- In each of four robot joints, cables and a hose leave a turning steel tube and pass through a fixed circuit board. This part keeps them off both edges.
- The board is 1.6 mm thick with a 13 mm hole.
- The tube has an 11 mm bore and ends 1 mm in front of the board, on the same axis. It turns up to 175° each way. An encoder ring 34 mm across sits round it, flush with its end, and turns with it.
- The lines stand still with the board. The thickest is 5 mm, and five share the opening, so it must stay as wide as possible.
- It goes in from the tube's side, before the board is mounted, and must not work loose or touch the tube or the encoder ring.
- Dry and greaseless, up to about 60 °C.
- 1,200 a year.

The lines need a smooth, slippery edge that stands still with them. Acetal gives that without grease, and a ring this small is quickly turned from rod.

The bore is 10.7 mm, 0.3 mm less than the tube's. As turned, the guard's edge therefore stands 0.15 mm inside the tube all round, and the lines bear on plastic before they meet the turning steel. The press fit in the board closes the bore by up to about 0.16 mm, to 10.54 mm, so the edge then stands up to 0.23 mm inside. A smaller bore would only take room from the bundle.

The body is 13.15 mm across, a press fit of 0.15 mm in the board's hole, so no adhesive or clip is needed. A collar 1 mm wide stops it on the tube's side. The collar is only 0.5 mm thick, which leaves 0.5 mm to the tube's end and to the encoder ring.

On the other side the ring stands 0.8 mm above the board, so the lines clear the hole's edge as they bend away. A 0.6 mm chamfer eases that mouth.

CAD program (build123d, mm):

```python
"""Rear guard arm."""

import math
from collections import namedtuple
from build123d import *

Module = namedtuple("Module", "size motor tube flange_d flange ring nose_d nose bolt_circle bolts bolt_length can_d stator_d stator_bore stator rotor "
                              "bearing bearing_d bearing_w shaft_d shaft_bore tube_d tube_wall brake_d brake brake_circle brake_screw encoder_d encoder board_circle small "
                              "boss_d out_circle out_screw out_length dowel web setback")
LARGE = Module(25, 25, 25, 85, 4, 18, 68, 19, 79, 12, 35, 73, 69, 43, 28, 18, 6903, 30, 7, 17, 13, 12, 0.5, 68, 13, 60, 16, 49, 9.5, 42, 3, 52, 40, 6, 16, 4, 7, 0.5)
SMALL = Module(11, 11, 11, 50, 2.5, 8, 36, 12, 44, 6, 20, 38, 34, 22, 15, 10, 6801, 21, 5, 12, 9, 8, 0.5, 37, 9, 31, 12, 37, 8.5, 31, 2, 28, 18, 3, 10, 2, 4, 2)
REAR_GUARD_COLLAR, REAR_GUARD_RISE, REAR_GUARD_COVER, REAR_GUARD_TIGHT = (1, 0.5), 0.8, 0.15, 0.15  # its collar, its height over the board, how far it stands inside the tube's bore, and its press fit
DRIVE_BOARD_BORE = 13
BOARD_T = 1.6
WRIST_DRIVE_BORE = 10
WRIST_DRIVE_T = 3


def chamfered(points):
    """A closed outline in which each corner (r, z, c) is broken by c."""
    out = []
    for k, point in enumerate(points):
        if len(point) == 2:
            out.append(point)
            continue
        for other in (points[k - 1], points[(k + 1) % len(points)]):
            run = math.dist(point[:2], other[:2])
            out.append(tuple(point[i] + (other[i] - point[i]) * point[2] / run for i in (0, 1)))
    return out


def outline(points, plane=Plane.XZ):
    with BuildSketch(plane) as sketch:
        Polygon(*chamfered(points), align=None)
    return sketch.sketch


def turn(profile, mode=Mode.ADD, at=Location()):
    """Revolves a half section (r, z) about the Z of at."""
    revolve(outline(profile, Plane(at * Plane.XZ.location)), Axis(at.position, Plane(at).z_dir), mode=mode)


def in_wrist(m):
    return m.motor == SMALL.motor


def rear_guard_bore(m):
    return m.tube_d - 2 * m.tube_wall - 2 * REAR_GUARD_COVER


def rear_guard_profile(m):
    """From the board's face on the tube's side, with Z away from the tube. It stands still with the lines, and keeps them off the board's bore and off the mouth of the turning tube."""
    (hole, t), (collar, thick) = (WRIST_DRIVE_BORE, WRIST_DRIVE_T) if in_wrist(m) else (DRIVE_BOARD_BORE, BOARD_T), REAR_GUARD_COLLAR
    r, bore, top = (hole + REAR_GUARD_TIGHT) / 2, rear_guard_bore(m) / 2, t + REAR_GUARD_RISE
    return [(r, top, 0.3), (r, 0), (r + collar, 0), (r + collar, -thick), (bore, -thick, 0.3), (bore, top, 0.6)]


m = LARGE

with BuildPart() as part:
    turn(rear_guard_profile(m))

result = part.part
```
